A frame is wanted round the touchscreen on a kiosk's painted steel door. It hides the raw edge of the opening and gives the screen a soft, light border.

Sizes from the screen's centre:
- The active area is 476 x 268 mm and must stay fully visible.
- The opening in the door is 480 x 272 mm, in 1.52 mm sheet.
- Four screws come from inside the door, at 220 mm to each side and 154 mm up and down. They are M3 and reach 4.5 mm beyond the sheet.

Nothing may show or be undone from the front, where the public has its hands. Indoors, with changes of 30 K. 200 a year, and no mould.

No fixing may show, so the frame needs enough thickness for blind threads. Acrylic sheet of 10 mm, laser-cut, gives that and a clean border without a mould. The M3 holes are tapped 6 mm deep from behind, with a core of 7.5 mm, so 2.5 mm of material stays under the face.

The window is 478 x 270 mm. It clears the active area by 1 mm on each side and covers the steel edge by 1 mm. Outside, the frame measures 544 x 328 mm with 28 mm corners. The border is 29 mm wide above and below, which leaves 10 mm from each screw to the outer edge.

Acrylic moves more than steel: about 0.4 mm over 220 mm and 30 K. The door's holes for these M3 screws should therefore be 4 mm.

The model, in OpenSCAD:

```openscad
// Screen surround.

$fn = 96;
eps = 0.01;

PITCH = 0.5; // M3
SCREEN = [478, 270];
SURROUND = [544, 328];
SURROUND_THICK = 10;
SURROUND_SCREWS = [440, 308];


// The four corners of a hole pattern.
function pairs(size) = [for (i = [-1, 1], k = [-1, 1]) [i * size[0] / 2, k * size[1] / 2]];


// A centred rectangle with rounded corners.
module oblong(size, r) {
    offset(r = r)
        square([size[0] - 2 * r, size[1] - 2 * r], center = true);
}


// Blind threads from the face at z = 0, going up. The core hole runs three pitches further.
module tapped(centres, d, depth) {
    for (c = centres)
        translate([c[0], c[1], -eps]) {
            cylinder(d = d, h = depth + eps);
            cylinder(d = d - PITCH, h = depth + 3 * PITCH + eps);
        }
}


// Drawn flat, then stood up with the tapped face at y = 0.
rotate([90, 0, 0])
    difference() {
        linear_extrude(SURROUND_THICK)
            difference() {
                oblong(SURROUND, 28);
                oblong(SCREEN, 2);
            }
        tapped(pairs(SURROUND_SCREWS), 3, 6);
    }
```
